Close the rear end of a small air valve and give its return spring a seat. Seen from the spool's axis, the aluminium block's end face reaches 14 mm to each side, 18 mm up and 22 mm down. It has two M3 threads, 7 mm deep: one 7.5 mm to the left and 12.5 mm up, the other 7.5 mm to the right and 16.5 mm down, as you look at that face. The block's left side bolts flat onto the actuator, whose face runs on beside the cover, so the cover mustn't stand out there. A 13 x 1.5 mm O-ring lies round the axis in a recess of the block, 16 mm wide and 1.15 mm deep, and needs a flat face to seal on. The spring, 10.5 mm outside, must seat 4.8 mm behind the joint and pushes with up to 14 N. Air behind the spool reaches 8 bar, and the valve is hosed down. We use 6,000 a year.

Air at 8 bar inside the O-ring pushes with π × 8² × 0.8 = 160 N, of which the nearer screw takes about 90 N. Glass-filled nylon carries that easily, doesn't rust, and can be moulded with every hole in place.

The cover is 7 mm deep. An 11.5 mm pocket takes the spring and leaves 2.2 mm of end wall behind its seat. Round the pocket a flat ring, 17.6 mm across, backs the whole O-ring, which the joint squeezes by 0.35 mm.

The rest is cored out from the joint side, leaving 2.2 mm outer walls and ribs, but 1.8 mm in the wall next to the actuator; a solid block would sink and warp. Bosses remain round the two screws. Their heads lie in pockets 2.6 mm deep, with 4.4 mm of plastic beneath, so an M3 x 10 screw reaches 5.6 mm into the metal. All walls have draft along the one opening direction.

The side next to the actuator is set back by 0.4 mm from the block's. The screw holes let the cover shift by about 0.2 mm, so a flush side could stand proud by that much and keep the valve from lying flat.

The part in build123d (millimetres):

```python
"""Rear cover. The joint is at X = -33 and the cover runs back to X = -40.
The spool's axis lies at Y = -14, Z = 2; Z is up, and the actuator is on the +Y side."""

from math import radians, tan
from build123d import *

X = Vector(1, 0, 0)
Y = Vector(0, 1, 0)
CUT = Mode.SUBTRACT
SIDES = (1, -1)
BLOCK_END = 33
BLOCK_T = 28
BLOCK_H = 40
REAR_T = 7
SHELL = 2.2
SETBACK = 0.4  # of the side next to the actuator: the screw holes let the cover shift by 0.2
MID_Y = -BLOCK_T / 2
SPOOL_Z = 2
SPRING_SEAT, REAR_SEAT = -BLOCK_END - REAR_T + SHELL, -BLOCK_END - REAR_T + 2.6
REAR_RECESS_D = 16  # the O-ring's recess in the block
SPRING_D = 10.5
END_SCREWS = [(MID_Y + s * 7.5, s * 14.5) for s in SIDES]


def across(x, y=0, z=0):
    return Plane((x, y, z), Y, X)


def revolved(points, on=Plane.XY, mode=Mode.ADD):
    """Revolves a closed (radius, height) outline about the normal of a plane."""
    with BuildSketch(Plane(on.origin, on.x_dir, -on.y_dir)) as half:
        Polygon(*points, align=None)
    revolve(half.sketch, Axis(on.origin, on.z_dir), mode=mode)


def turned(profile, on=Plane.XY, mode=Mode.ADD):
    revolved([(0, profile[0][1]), *profile, (0, profile[-1][1])], on, mode)


def boss(on, d, height, draft=0, mode=Mode.ADD):
    """A round boss or pocket that narrows away from its plane."""
    turned([(d / 2, 0), (d / 2 - abs(height) * tan(radians(draft)), height)], on, mode)


def edges_at(builder, axis, value):
    """The edges that lie in one plane square to an axis."""
    along = lambda p: abs(p.dot(axis) - value) < 1e-4
    return builder.edges().filter_by(lambda e: all(along(e @ t) for t in (0, 0.3, 0.6)))


def end_hollow(*islands, screw_boss):
    """What is cored out of an end piece, between its wall, its screw bosses and the islands."""
    with BuildSketch() as shape:
        with Locations((MID_Y, 0)):
            Rectangle(BLOCK_T - 2 * SHELL, BLOCK_H - 2 * SHELL)
            for island in islands:
                add(island, mode=CUT)
        with Locations(*[(y + s * screw_boss, z + s * screw_boss) for s, (y, z) in zip(SIDES, END_SCREWS)]):
            RectangleRounded(4 * screw_boss, 4 * screw_boss, screw_boss, mode=CUT)
    return shape.faces().filter_by(lambda f: f.area > 5)


def spine(r, z, width=5.2, top_width=9):
    """A round boss on an upright rib."""
    with BuildSketch() as shape:
        with Locations((0, z)):
            Circle(r)
        Rectangle(width, BLOCK_H / 2, align=(Align.CENTER, Align.MAX))
        Rectangle(top_width, BLOCK_H / 2, align=(Align.CENTER, Align.MIN))
    return shape.face()


with BuildPart() as part:
    with BuildSketch(across(-BLOCK_END, MID_Y - SETBACK / 2)):
        RectangleRounded(BLOCK_T - SETBACK, BLOCK_H, 1.5)
    extrude(amount=-REAR_T, taper=1)
    fillet(edges_at(part, X, -BLOCK_END - REAR_T), 0.8)
    with BuildSketch(across(-BLOCK_END)):
        add(end_hollow(spine(REAR_RECESS_D / 2 + 0.8, SPOOL_Z, SHELL, SHELL), screw_boss=4.6))
    extrude(amount=SPRING_SEAT + BLOCK_END, taper=1, mode=CUT)
    boss(across(-BLOCK_END, MID_Y, SPOOL_Z), SPRING_D + 1, SPRING_SEAT + BLOCK_END, 1, CUT)
    for y, z in END_SCREWS:
        boss(across(-BLOCK_END - REAR_T, y, z), 6.4, REAR_SEAT + BLOCK_END + REAR_T, 2, CUT)
        boss(across(-BLOCK_END, y, z), 3.5, -REAR_T, 0.5, CUT)

result = part.part
```
